- Holds sixteen infrared beams' optics in line inside an aluminium housing. Datum: rear face of its floor, centre; y along the bar.
- Housing: 2.4 mm grooves between walls 33.2 mm apart, ribs ending at x ±14.5. Springs press it rearward with about 40 N.
- Beams every 10 mm, y −75 to 75; diodes up to 8 × 5 mm reach in from behind.
- Aperture plate, 0.2 mm: 1.55 mm holes at y 0, ±50, the outer two slotted 0.6 mm longer along y.
- Separator, 10.2 wide, 14.2 high: 1.5 mm pins at y ±20.
- Mask (0.2 mm) and two lens strips (1.6 mm): 2.1 mm holes at x ±7.4, y ±10, ±40, ±70, slotted likewise except the mask's at ±10 and the strips' at ±40.
- Diode board, 1.6 mm: locating holes at (7.4, 0), (−7.4, ±60); 2.2 × 8 mm tapping screws at (−7.4, 0), (7.4, ±60).
- Control board, 1.6 mm, 12.4 mm behind: the same screws at (11.5, −70), (−11.5, 70).
- Next body follows at 160 mm, parting 0.2 mm at most.
- −10 to 55 °C. 20,000 a year.

Every optical part locates directly on this body, so errors don't add up from part to part. It is injection moulded in PBT-GF30, which grows about as aluminium does, and draws straight.

- Four legs, 2 mm thick and 32.6 mm over their tips, run in the grooves. The springs seat them on the rear rib.
- The floor has 8.4 × 5.4 mm pockets for the diodes and three 1.5 mm pointed pins for the aperture plate.
- Trough walls 10.2 mm apart rise 14.4 mm, level with the separator's top, and carry the mask.
- Twelve 2 mm pegs locate mask and lens strips. The eight at the strips' corners are heat-staked into 3.4 mm heads; the middle four stay plain.
- Behind, one round peg locates the board and two flattened ones let it grow lengthwise. Screw bosses are cored 1.8 mm.
- Two posts reach the control board.
- Dovetails with 60° flanks and 0.1 mm clearance join the next body: 0.1/cos 60° = 0.2 mm.

The model, in CadQuery:

```python
"""Module body. Trough on four legs, with pegs for aperture plate, lens strips and board, and dovetails to the next module."""

import math

import cadquery as cq

RIB_DRAFT = 0.5
PITCH = 10
BEAMS = 16
MODULE_L = PITCH * BEAMS
BEAM_SPOTS = [(0, (i - (BEAMS - 1) / 2) * PITCH) for i in range(BEAMS)]
LENS_STRIP_YS = (-MODULE_L / 4, MODULE_L / 4)  # two short strips keep the acrylic's growth off the beams' aim
LENS_BASE = 1.6
FLOOR_Y, FLOOR_T, FLOOR_W, LEG_L, SLIDE_W = 25.6, 2, 20, 14, 32.6
TROUGH_W, TROUGH_WALL, FOIL_T, SEPARATOR_H = 10.2, 1.6, 0.2, 14.2
DIODE_POCKET = (8.4, 5.4)
MASK_Z = FLOOR_T + FOIL_T + SEPARATOR_H
PEG_X = 7.4
PEG_PITCH = 30
PEG_D = 2
BOSS_D = 4.4
BOARD_PEG_Y = 60
STAKE_D = 3.4
STAKE_H = 0.8
LENS_PEGS = [(side * PEG_X, y) for y in (-PEG_PITCH, 0, PEG_PITCH) for side in (-1, 1)]
PEGS = [(x, middle + y) for middle in LENS_STRIP_YS for x, y in LENS_PEGS]
BOARD_PEGS = [(-PEG_X, -BOARD_PEG_Y), (PEG_X, 0), (-PEG_X, BOARD_PEG_Y)]
BOARD_SCREWS = [(-x, y) for x, y in BOARD_PEGS]
PINS, SEPARATOR_PINS = [(0, -50), (0, 0), (0, 50)], [(0, -20), (0, 20)]
PIN_D = 1.5
PIN_L = 1.8
POSTS, PILOT_D, PILOT_L = [(11.5, -70), (-11.5, 70)], 1.8, 7.2
DOVETAIL_X, DOVETAIL_W, DOVETAIL_L, DOVETAIL_ANGLE, DOVETAIL_PLAY = 9.2, 4.4, 1.8, 60, 0.1  # the modules part by 0.2 at most
BOARD_T = 1.6
CONTROL_Y = 38


def dovetails(y, play=0):
    """Pair of dovetails centred on y, grown by play on every side."""
    width = DOVETAIL_W + 2 * play / math.tan(math.radians(DOVETAIL_ANGLE / 2))
    profile = (
        cq.Sketch()
        .push([(-DOVETAIL_X, y), (DOVETAIL_X, y)])
        .trapezoid(width, DOVETAIL_L + 2 * play, DOVETAIL_ANGLE, angle=180)
    )
    return cq.Workplane("XY").placeSketch(profile).extrude(FLOOR_T)


staked = True  # as assembled; False gives the part as moulded, its eight corner pegs plain and 2.3 mm proud of the lens strips

post_h, stake_z = CONTROL_Y - FLOOR_Y, MASK_Z + FOIL_T + LENS_BASE
head_d = STAKE_D if staked else PEG_D

# floor
legs = (
    cq.Workplane("XY")
    .rarray(1, MODULE_L - LEG_L, 1, 2)
    .rect(SLIDE_W, LEG_L)
    .extrude(FLOOR_T)
    .edges("|Z")
    .fillet(1)
)
pockets = (
    cq.Workplane("XY")
    .pushPoints(BEAM_SPOTS)
    .rect(*DIODE_POCKET)
    .extrude(FLOOR_T)
    .edges("|Z")
    .fillet(0.5)
)
body = (
    cq.Workplane("XY")
    .rect(FLOOR_W, MODULE_L)
    .extrude(FLOOR_T)
    .union(legs)
    .union(dovetails(MODULE_L / 2 + DOVETAIL_L / 2))
    .cut(dovetails(DOVETAIL_L / 2 - MODULE_L / 2, DOVETAIL_PLAY))
    .cut(pockets)
    .cut(cq.Workplane("XY").pushPoints(SEPARATOR_PINS).circle(PIN_D / 2 + 0.1).extrude(FLOOR_T))
)

# pointed pins, trough walls and bosses
pins = (
    cq.Workplane("XY", origin=(0, 0, FLOOR_T))
    .pushPoints(PINS)
    .circle(PIN_D / 2)
    .extrude(PIN_L)
    .faces(">Z")
    .edges()
    .chamfer(0.4)
)
walls = (
    cq.Workplane("XY", origin=(0, 0, FLOOR_T))
    .rarray(TROUGH_W + TROUGH_WALL, 1, 2, 1)
    .rect(TROUGH_WALL, MODULE_L)
    .extrude(MASK_Z - FLOOR_T, taper=RIB_DRAFT)
)
body = body.union(pins).union(walls)
for x, y in PEGS + BOARD_SCREWS:
    boss = cq.Solid.makeCone(BOSS_D / 2, BOSS_D / 2 - 0.6, MASK_Z - FLOOR_T, cq.Vector(x, y, FLOOR_T))
    body = body.union(cq.Workplane(obj=boss))

pegs = cq.Workplane("XY", origin=(0, 0, MASK_Z)).pushPoints(PEGS).circle(PEG_D / 2).extrude(stake_z - MASK_Z)
heads = (  # heat-staked over each lens strip's corners
    cq.Workplane("XY", origin=(0, 0, stake_z))
    .pushPoints([(x, y) for x, y in PEGS if y not in LENS_STRIP_YS])
    .circle(head_d / 2)
    .extrude(STAKE_H * (STAKE_D / head_d) ** 2)
)
body = body.union(pegs).union(heads)

# the board's middle peg is round, the outer two are relieved lengthwise
round_peg = cq.Workplane("XY").pushPoints([BOARD_PEGS[1]]).circle(PEG_D / 2).extrude(-BOARD_T - 0.4)
relieved_pegs = cq.Workplane("XY").pushPoints(BOARD_PEGS[::2]).slot2D(PEG_D, 1.2).extrude(-BOARD_T - 0.4)
body = body.union(round_peg).union(relieved_pegs)

for x, y in POSTS:  # posts for the control board
    post = cq.Solid.makeCone(BOSS_D / 2, BOSS_D / 2 + 0.15, post_h, cq.Vector(x, y, -post_h))
    body = body.union(cq.Workplane(obj=post))

for spots, z in ((BOARD_SCREWS, 0), (POSTS, -post_h)):
    pilots = cq.Workplane("XY", origin=(0, 0, z)).pushPoints(spots).circle(PILOT_D / 2).extrude(PILOT_L)
    body = body.cut(pilots)

result = body
```
